- Link between the shoulder and elbow gears of a table-mounted robot arm; axes 250 mm apart.
- Datum: the shoulder gear's output face, z up.
- Shoulder gear, from below: hub Ø85, sixteen M4 on Ø77. Its fixed ring, Ø110, starts 14 mm below the face.
- Elbow gear, from above: output face at z 5, hub Ø70, sixteen M3 on Ø62. Its fixed ring, Ø90, starts 12 mm above that face.
- O-rings 66 × 1.5 and 52 × 1.5 seal the two faces.
- Round caps, Ø92 × 8, hide both sets of screws.
- M10 stop screws between the axes: one below, 91 mm from the shoulder, head seat z −24; two above, 71 mm from the elbow, ±17° off the centre line, head seats z 17.
- Room: z −30 to 30, less the neighbours' stops that swing past: Ø16 up to z −27, 91 mm from the shoulder, and Ø32 down to z 21, 71 mm from the elbow.
- Zero gauge: a 6 mm key, slid in beside each axis, on the right as seen from shoulder to elbow. It also enters slots 2 mm deep in the neighbours' faces at z −30 and z 30.
- Loads: 190 N m bending, 94 N m twist, 137 N m about the shoulder.
- Number: 1,200 a year.

One gear bolts on from below and the other from above, so the link has a seat facing each way. A gravity casting in A356 gives that shape with little milling, and a die pays at this number.

Between the gears it is a channel 35 mm high, open below, with 7 mm roof and walls. Bending gives 190 N m × 26 mm / 110,000 mm⁴ = 45 MPa at the walls' lower edges. An open channel is weak in twist, so 6 mm ribs cross it at ±33°.

The gear hubs sit in registers 5 mm deep. Around the fixed rings the bores are Ø113 and Ø94, which leaves 1.5 and 2 mm of running clearance.

The screws pass webs 10 and 14 mm thick from the far side, in pockets with a groove for the caps' barbs. The elbow's pocket is cut with the shoulder seat and carries the casting while the second seat is milled.

The part in CadQuery (millimetres):

```python
"""Inner arm. z = 0 is the channel's open underside, 17 mm below the brief's datum; the elbow lies toward -x."""

import math
import cadquery as cq

INNER_LENGTH = 250  # J1 to J2
ARM_LEVEL = 222  # underside of the inner arm above the table
HEAD_LEVEL = 269  # underside of the outer arm above the table
PITCH = {3: 0.5, 4: 0.7, 5: 0.8, 6: 1, 10: 1.5}
TAP_DRILL = {3: 2.5, 4: 3.3, 5: 4.2, 6: 5, 10: 8.5}
CLEAR = {3: 3.4, 4: 4.5, 5: 5.5, 6: 6.6, 8: 9}
THREAD = {3: 7, 4: 9.5, 5: 9.8, 6: 10.5, 10: 22.5}  # depth of blind threads
DRILL_POINT = 140
LEAD_IN = 0.5
EDGE_BREAK = 0.5
CAST_DRAFT = 2
O_CORD, O_WIDTH, O_DEPTH = 1.5, 2.1, 1.15  # face grooves for 1.5 mm O-rings
ZERO_SLOT, ZERO_DEPTH, ZERO_SLOT_LENGTH = 6, 2, 40  # a gauge key enters the slots of two links only at the joint's zero
STOP_SCREW = 10
STOP_SPOT_D = 18
STOP_SPOT = 1
STOP_BOSS_D = 22


def ring(count, radius, start=0, centre=(0, 0)):
    """Places evenly spaced on a circle."""
    return [polar(radius, start + 360 * k / count, centre) for k in range(count)]


def polar(radius, angle, centre=(0, 0)):
    return centre[0] + radius * math.cos(math.radians(angle)), centre[1] + radius * math.sin(math.radians(angle))


def about(centre, places):
    return [(centre[0] + x, centre[1] + y) for x, y in places]


def lean(height, angle):
    return height * math.tan(math.radians(angle))


J1_STOP_RADIUS = 91
FLANGE_LEVEL, FLANGE_THICK = 198, 11
GEAR_25 = dict(hub_d=85, height=32, pilot=2, output=ring(16, 38.5, 11.25), seal_out=66)
GEAR_20 = dict(hub_d=70, height=28, pilot=3, output=ring(16, 31, 11.25), seal_out=52)
ARM_THICK, SHOULDER_R, ELBOW_R, ARM_EDGE, SKIRT = 35, 61, 55.5, 3, 11
SKIRT_R, ARM_DRAFT = 60.5, 1.5
ELBOW = (-INNER_LENGTH, 0)
LAND_R, LAND = 51.5, 1.5
ARM_WALL, ARM_ROOF, ARM_RIB, ARM_RIB_ANGLE, ARM_RIB_CROSSING, ARM_CORNER = 7, 7, 6, 33, -140, 4  # cross-ribbed pocket
J1_SEAT = FLANGE_LEVEL + FLANGE_THICK - GEAR_25["pilot"] + GEAR_25["height"] - ARM_LEVEL
J1_ROOM_D, J2_ROOM_D, REGISTER = 113, 94, 5  # room round the gears, depth of their registers
J2_SEAT = HEAD_LEVEL + GEAR_20["pilot"] - GEAR_20["height"] - ARM_LEVEL
CAP_D = 92
CAP_DEPTH = 8
CAP_GROOVE_AT = 6.5
CAP_GROOVE = (1, 2)
ARM_STOP, ARM_STOP_BOSS = (-J1_STOP_RADIUS, 0), 7
J2_STOP_RADIUS = 71
J2_STOPS = [polar(J2_STOP_RADIUS, a, ELBOW) for a in (-17, 17)]  # met at 143.5 degrees and solid at 150


def holes(places, d, z0, z1):
    """Cylinders between two levels."""
    return cq.Workplane(origin=(0, 0, min(z0, z1))).pushPoints(places).circle(d / 2).extrude(abs(z1 - z0))


def cones(places, d0, d1, z0, z1):
    """Cones of d0 at z0 and d1 at z1."""
    (z0, d0), (z1, d1) = sorted([(z0, d0), (z1, d1)])
    cone = cq.Solid.makeCone(d0 / 2, d1 / 2, z1 - z0)
    return cq.Workplane(origin=(0, 0, z0)).pushPoints(places).eachpoint(lambda loc: cone.moved(loc), True)


def bosses(places, d, root, top, draft=CAST_DRAFT):
    """Drafted bosses, d across at the top."""
    return cones(places, d + 2 * lean(abs(top - root), draft), d, root, top)


def bore(place, d, mouth, floor):
    """A bore with its lead-in."""
    lead_in = cones([place], d + 2 * LEAD_IN, d, mouth, mouth + math.copysign(LEAD_IN, floor - mouth))
    return holes([place], d, mouth, floor).union(lead_in)


def break_rim(place, r, face, way):
    """Breaks a round outer edge; way is the way into the metal."""
    c = EDGE_BREAK
    return (
        cq.Workplane("XZ", origin=(*place, 0))
        .polyline([(r - 2 * c, face - way * c), (r + c, face - way * c), (r + c, face + way * 2 * c)])
        .close()
        .revolve(360, (0, 0, 0), (0, 1, 0))
    )


def drill_depth(size, thread):
    """Depth of the tap drill's full diameter under a blind thread."""
    return thread + 2 * PITCH[size]


def blind_threads(places, size, face, thread):
    """Blind tapped holes; the sign of thread is the way in."""
    core, depth = TAP_DRILL[size], math.copysign(drill_depth(size, abs(thread)), thread)
    point = math.copysign(lean(core / 2, 90 - DRILL_POINT / 2), thread)
    return (
        holes(places, size, face, face + thread)
        .union(holes(places, core, face, face + depth))
        .union(cones(places, core, 0, face + depth, face + depth + point))
    )


def zero_slot(axis, start, face, floor):
    """The gauge key's slot, from start out to the far side of a joint."""
    return (
        cq.Workplane(origin=(0, 0, floor))
        .center(axis[0], start + ZERO_SLOT_LENGTH / 2)
        .slot2D(ZERO_SLOT_LENGTH + ZERO_SLOT, ZERO_SLOT, 90)
        .extrude(face - floor)
    )


def seal_groove(place, seal_d, face, way):
    """The groove for an O-ring of that bore."""
    return (
        cq.Workplane(origin=(*place, face))
        .circle((seal_d + O_CORD + O_WIDTH) / 2)
        .circle((seal_d + O_CORD - O_WIDTH) / 2)
        .extrude(way * O_DEPTH)
    )


def oval(x0, r0, x1, r1):
    """Two circles on x and their tangents: the plan of an arm."""
    a = math.degrees(math.acos((r0 - r1) / (x1 - x0)))
    return (
        cq.Workplane()
        .moveTo(*polar(r0, a, (x0, 0)))
        .threePointArc(polar(r0, 180, (x0, 0)), polar(r0, -a, (x0, 0)))
        .lineTo(*polar(r1, -a, (x1, 0)))
        .threePointArc(polar(r1, 0, (x1, 0)), polar(r1, a, (x1, 0)))
        .close()
    )


def arm_plan(inset):
    return oval(-INNER_LENGTH, ELBOW_R - inset, 0, SHOULDER_R - inset)


def arm_pockets():
    plan = (
        cq.Sketch()
        .face(arm_plan(ARM_WALL).val())
        .circle(SHOULDER_R + 2, mode="s")
        .push([ELBOW])
        .circle(ELBOW_R, mode="s")
        .push([(ARM_RIB_CROSSING, 0)])
        .rect(250, ARM_RIB, -ARM_RIB_ANGLE, mode="s")
        .rect(250, ARM_RIB, ARM_RIB_ANGLE, mode="s")
        .push([(ARM_STOP[0] / 2, 0)])
        .rect(-ARM_STOP[0], ARM_RIB, mode="s")
        .push([ARM_STOP])
        .circle((STOP_BOSS_D + 1) / 2, mode="s")
        .push([(x - 20, y) for x, y in J2_STOPS])
        .slot(40, STOP_BOSS_D - 2, mode="s")
        .reset()
        .clean()
    )
    outlines = [f.outerWire() for f in plan.faces().vals() if f.Area() >= 400]
    return (
        cq.Workplane()
        .newObject(outlines)
        .toPending()
        .offset2D(-ARM_CORNER)
        .offset2D(ARM_CORNER)
        .extrude(ARM_THICK - ARM_ROOF, taper=CAST_DRAFT)
        .faces(">Z")
        .edges()
        .fillet(2)
    )


def arm_body():
    """The inner arm as cast, parted on its underside, without the pockets for the gears."""
    return (
        arm_plan(0)
        .extrude(ARM_THICK, taper=ARM_DRAFT)
        .faces(">Z")
        .edges()
        .fillet(ARM_EDGE)
        .union(bosses([(0, 0)], 2 * SKIRT_R, 0, -SKIRT, ARM_DRAFT))
        .union(bosses([ELBOW], 2 * LAND_R, ARM_THICK - 1, ARM_THICK + LAND))
        .union(bosses([ARM_STOP], STOP_BOSS_D, 0, -ARM_STOP_BOSS))
        .cut(arm_pockets())
    )


def cap_seat(place, mouth, way):
    middle, (depth, width) = mouth + way * CAP_GROOVE_AT, CAP_GROOVE
    groove = holes([place], CAP_D + 2 * depth, middle - width / 2, middle + width / 2)
    return bore(place, CAP_D, mouth, mouth + way * CAP_DEPTH).union(groove)


result = (
    arm_body()
    .cut(bore((0, 0), J1_ROOM_D, -SKIRT, J1_SEAT - REGISTER))
    .cut(break_rim((0, 0), SKIRT_R, -SKIRT, 1))
    .cut(bore((0, 0), GEAR_25["hub_d"], J1_SEAT - REGISTER, J1_SEAT))
    .cut(seal_groove((0, 0), GEAR_25["seal_out"], J1_SEAT, 1))
    .cut(holes(GEAR_25["output"], CLEAR[4], J1_SEAT, ARM_THICK))
    .cut(cap_seat((0, 0), ARM_THICK, -1))
    .cut(bore(ELBOW, J2_ROOM_D, ARM_THICK + LAND, J2_SEAT + REGISTER))
    .cut(bore(ELBOW, GEAR_20["hub_d"], J2_SEAT + REGISTER, J2_SEAT))
    .cut(seal_groove(ELBOW, GEAR_20["seal_out"], J2_SEAT, -1))
    .cut(holes(about(ELBOW, GEAR_20["output"]), CLEAR[3], 0, J2_SEAT))
    .cut(cap_seat(ELBOW, 0, 1))
    .cut(blind_threads([ARM_STOP], STOP_SCREW, -ARM_STOP_BOSS, THREAD[STOP_SCREW]))
    .cut(holes(J2_STOPS, STOP_SPOT_D, ARM_THICK - STOP_SPOT, ARM_THICK))
    .cut(blind_threads(J2_STOPS, STOP_SCREW, ARM_THICK - STOP_SPOT, -THREAD[STOP_SCREW]))
    .cut(zero_slot((0, 0), J1_ROOM_D / 2 - 1, -SKIRT, ZERO_DEPTH + 1 - SKIRT))
    .cut(zero_slot(ELBOW, J2_ROOM_D / 2 - 1, ARM_THICK + LAND, ARM_THICK - ZERO_DEPTH))
)
```
